As the chair's back reclines, the armrests must keep their slope. A link on each side does this: one end is pinned to the seat, the other to a crank on the armrest shaft. For the linkage to stay parallel, its pins must be as far apart as the hip hinge and the armrest shaft, which are 243 mm apart along the back and 35 mm across it. Both pins are 10 mm and sit in forks with 8.6 mm between the plates. Use our stock bushes: 10 mm bore, 12 mm outside, a 6 mm body and a flange 18 across and 1 thick. A patient getting up pulls the link with 5 kN; lifting the armrest pushes it with about 1 kN. The 38 mm shaft comes alongside, with its centre 50 mm from the line of the pins. Yearly need: 600.

Pin distance comes first: √(243² + 35²) = 245.5 mm. The main load is a pull, so a straight flat bar is the right shape.

It is 6 mm S355 plate, as thick as the bush body is long. With the 1 mm flange, that leaves 0.8 mm of play on each side in the fork. The bar is 24 mm wide with round ends, which gives the 18 mm flange a full seat. Beside the 12 mm hole, 12 x 6 mm of steel remains, and 5 kN stresses it to 69 MPa. In compression the bar would buckle only at about 15 kN, far above the 1 kN push. Its edge stays 19 mm from the shaft.

Laser cutting gives the outline and the holes. The bush seats are then reamed, because a pressed bush needs a truer hole than the laser leaves, and they are masked when the link is powder-coated.

The model, in CadQuery:

```python
"""Arm link."""

import math
import cadquery as cq

PLATE = 6
BUSH = 12
EYE_R = 12
SHAFT_AT = (243, -35)

ends = (0, math.hypot(*SHAFT_AT))

result = (
    cq.Workplane("XY")
    .pushPoints([(sum(ends) / 2, 0)])
    .slot2D(ends[1] + 2 * EYE_R, 2 * EYE_R)
    .pushPoints([(x, 0) for x in ends])
    .circle(BUSH / 2)
    .extrude(PLATE / 2, both=True)
)
```
